A track wheel's hub turns at up to 310 rpm round an aluminium axle that stands still or turns slowly. At its outer end the hub has a bronze bush, 22.05 mm in the bore and 20 mm long, and right outside it a rubber lip seal for a 22 mm shaft, 4 mm wide. The axle is ground to 19.97 mm and would soon be worn by both. Give them something to run on.

Counting from the bush's inner end, the next part on the axle starts at 26 mm. The axle's end is slimmer than its ground length, so your part can go on from there. The radial load reaches 500 N. Grit and salt water get as far as the seal. 1,200 a year.

Grit under a seal's lip cuts soft metal, and salt water rusts plain steel. Stainless 420 can be hardened and still resists corrosion, so I turn a sleeve from 420 tube, harden it and grind it.

The neighbours leave a wall of 1 mm: 22 mm outside for the bush and the seal, 20 mm inside. On the 19.97 mm axle that bore leaves 0.03 mm for a bond. Bonding supports the thin wall all round, closes the path for water under the sleeve and puts no press-fit stress into it.

Bush and seal together cover 24 mm. The sleeve is 25.5 mm long, so the lip doesn't run on its edge, and 0.5 mm stays free before the next part. Both outer edges have 0.4 mm chamfers to lead the lip on.

The bush's pressure is 500 / (22 x 20) = 1.1 MPa, which is light for bronze.

The model, in FreeCAD:

```python
"""Axle sleeve. Hardened and ground: a hub's bush and lip seal run on it. It is bonded on the flipper axle."""

import FreeCAD as App
import Part
from FreeCAD import Vector

LEAD = 0.4
AXLE_SLEEVE_D = 22
AXLE_SLEEVE_L = 25.5
AXLE_D = 20


def ring(bore, outside, length, lead):
    section = Part.Face(Part.makePolygon([
        Vector(bore / 2, 0, 0),
        Vector(outside / 2 - lead, 0, 0),
        Vector(outside / 2, 0, lead),
        Vector(outside / 2, 0, length - lead),
        Vector(outside / 2 - lead, 0, length),
        Vector(bore / 2, 0, length),
        Vector(bore / 2, 0, 0),
    ]))
    return section.revolve(Vector(0, 0, 0), Vector(0, 0, 1), 360)


result = ring(AXLE_D, AXLE_SLEEVE_D, AXLE_SLEEVE_L, LEAD)
Part.show(result)
```
